Fixed core of a hand-locked coupling between surgical tool and robot arm. Datum: the tool's boss face, Z toward the arm; angles from the locked lever.

- Boss: Ø20 H7 seat, 4 deep; M4 threads from Z −4 to −12.5, on Ø13 at 60°, 180°, 300°; Ø2.5 × 6 dowel at radius 6.5, 0°, 2.5 of it in the boss.
- Arm: Ø22 g6 spigot, just under 20 long, with a groove in which the balls press on a 45° flank; face at Z 31; hole for a Ø3 × 3 peg at radius 16.5, 210°.
- Locking sleeve: bore Ø27.8, Z 5.05 to 28.85, turning on you; its inturned nose, bore Ø20.4, fills Z 0.3 to 5.05.
- Three Ø4 balls at Z 24, 0°, 120°, 240°; centres at radius 11.9 to 13.25. They mustn't fall inward.
- Ø4 detent ball at Z 8.1, 120°, on a Ø3.8 spring seated at radius 6.
- Ø2.5 lever pin at Z 11, in to radius 12.5, stopped at −15° and 90°.

It carries 11.8 Nm, and is washed. Ten yearly.

Nearly everything here is round about one axis, so it is turned, with the radial holes, the pin's recess and the rim's face round the peg milled. I choose 316, polished, because it is washed and the sleeve slides on it.

The barrel is Ø27.6 with a Ø22 bore 20 mm deep, which leaves a 2.8 mm wall. A Ø26 waist between Z 14 and 20.5 leaves two lands for the sleeve to turn on. A Ø37.5 rim, 2 mm thick, is the face stop and holds the sleeve toward the arm; the other way, the sleeve's nose meets the boss. The clocking peg is cut from the solid on the rim.

Each ball hole is Ø4.1 and ends in a round seat, whose lip keeps the ball out of the bore when no spigot is there. 

The three screws go in through the pilot bore, with their heads sunk just below its floor. At 2 Nm they give 7.5 kN, against roughly 4.7 kN (8 × 11.8 Nm / 20 mm) to keep the seat shut.

CAD program (OpenSCAD, mm):

```openscad
// Socket.

$fn = 96;
eps = 0.01;

LEAD_IN = 0.5;
EDGE = 0.3;
SLIP = 0.05;
PRESS = 0.02;  // on the diameter of a pressed pin
DOWEL_D = 2.5;
DOWEL_HOLE_DEPTH = 4.5;
COUPLING_L = 31;
RIM_D = 37.5;
RIM_T = 2;
// the peg, cut from the solid, that clocks the tool on the host arm
KEY_R = 16.5;
KEY_ANGLE = 210;
KEY_D = 3;
KEY_H = 3;
// H7, takes the host arm's grooved g6 spigot
PILOT_D = 22;
PILOT_DEPTH = 20;
SPIGOT_D = 20;
SPIGOT_IN = 4;
BARREL_D = 27.6;
BARREL_Z = 5.2;
// between the two lands on which the sleeve turns
WAIST_D = 26;
WAIST_Z = 14;
WAIST_L = 6.5;
SCREW_PCD = 13;
SCREW_ANGLES = [60, 180, 300];
SCREW_HOLE_D = 4.5;
SCREW_BORE_D = 7.5;
SCREW_BORE_DEPTH = 4.2;
SLEEVE_PLAY = 0.2;
// locked, they stand 0.95 into the host's groove and press on its 45 deg flank
BALL_D = 4;
BALL_HOLE_D = 4.1;
BALL_Z = 24;
BALL_ANGLES = [0, 120, 240];
SEAT_SPARE = 0.05;
// the locking sleeve's ramps drive the balls in, and end as self-locking wedges of 2.4 deg:
// 40 N on the lever draws the rim onto the host with 500 N
TAKE_UP = 0.15;
LEVER_RESERVE = 15;
DETENT_HOLE_D = 4.1;
DETENT_Z = 8.1;
DETENT_ANGLE = 120;
DETENT_FLOOR_R = 6;
LEVER_SWING = 90;
STOP_D = 2.5;
TRACK_R = 12.1;
TRACK_END_Z = 12.7;
TRACK_CORNER_R = 1;
RIM_Z = COUPLING_L - RIM_T;
FLOOR_Z = COUPLING_L - PILOT_DEPTH;
SLEEVE_BORE_R = (BARREL_D + SLEEVE_PLAY) / 2;
BALL_R = SLEEVE_BORE_R + TAKE_UP - BALL_D / 2;
SEAT_R = BALL_R - TAKE_UP - SEAT_SPARE;

// Places children at radius r from the coupling's axis, with their z axis facing outward.
module radial(angle, z, r = 0) {
    rotate([0, 0, angle])
        translate([r, 0, z])
            rotate([0, 90, 0])
                children();
}

// The recess in the barrel's shoulder, in which the lever's pin runs from stop to stop.
module track_outline() {
    offset(r = TRACK_CORNER_R) offset(delta = -TRACK_CORNER_R)
        intersection() {
            difference() {
                circle(d = RIM_D);
                circle(r = TRACK_R);
            }
            rotate(90 - LEVER_RESERVE)
                translate([(RIM_D - STOP_D) / 2, 0])
                    square(RIM_D, center = true);
            rotate(LEVER_SWING - 90)
                translate([(RIM_D - STOP_D) / 2, 0])
                    square(RIM_D, center = true);
        }
}

// Spigot, barrel with its waist, rim and pilot bore.
module body() {
    spigot_r = (SPIGOT_D - SLIP) / 2;
    barrel_r = BARREL_D / 2;
    rim_r = RIM_D / 2;
    pilot_r = PILOT_D / 2;
    rotate_extrude()
        polygon([
            [0, -SPIGOT_IN],
            [spigot_r - LEAD_IN, -SPIGOT_IN],
            [spigot_r, -SPIGOT_IN + LEAD_IN],
            [spigot_r, BARREL_Z],
            [barrel_r - LEAD_IN, BARREL_Z],
            [barrel_r, BARREL_Z + LEAD_IN],
            [barrel_r, WAIST_Z],
            [WAIST_D / 2, WAIST_Z],
            [WAIST_D / 2, WAIST_Z + WAIST_L],
            [barrel_r, WAIST_Z + WAIST_L],
            [barrel_r, RIM_Z],
            [rim_r - LEAD_IN, RIM_Z],
            [rim_r, RIM_Z + LEAD_IN],
            [rim_r, COUPLING_L - LEAD_IN],
            [rim_r - LEAD_IN, COUPLING_L],
            [pilot_r + LEAD_IN, COUPLING_L],
            [pilot_r, COUPLING_L - LEAD_IN],
            [pilot_r, FLOOR_Z],
            [0, FLOOR_Z]
        ]);
}

module screw_hole() {
    translate([0, 0, -SPIGOT_IN - eps])
        cylinder(d = SCREW_HOLE_D, h = FLOOR_Z + SPIGOT_IN + 2 * eps);
    translate([0, 0, FLOOR_Z - SCREW_BORE_DEPTH])
        cylinder(d = SCREW_BORE_D, h = SCREW_BORE_DEPTH + eps);
}

module key() {
    hull() {
        translate([0, 0, -eps])
            cylinder(d = KEY_D, h = KEY_H - EDGE + eps);
        cylinder(d = KEY_D - 2 * EDGE, h = KEY_H);
    }
}

difference() {
    union() {
        body();
        rotate([0, 0, KEY_ANGLE])
            translate([KEY_R, 0, COUPLING_L])
                key();
    }

    for (angle = SCREW_ANGLES)
        rotate([0, 0, angle])
            translate([SCREW_PCD / 2, 0, 0])
                screw_hole();

    translate([SCREW_PCD / 2, 0, -SPIGOT_IN - eps])
        cylinder(d = DOWEL_D - PRESS, h = DOWEL_HOLE_DEPTH + eps);

    translate([0, 0, BARREL_Z - eps])
        linear_extrude(height = TRACK_END_Z - BARREL_Z + eps)
            track_outline();

    // Ball holes end in a round seat, whose lip keeps the ball out of the bore
    for (angle = BALL_ANGLES)
        radial(angle, BALL_Z, SEAT_R) {
            cylinder(d = BALL_HOLE_D, h = BALL_D);
            sphere(d = BALL_HOLE_D);
        }

    radial(DETENT_ANGLE, DETENT_Z, DETENT_FLOOR_R)
        cylinder(d = DETENT_HOLE_D, h = BARREL_D / 2);
}
```
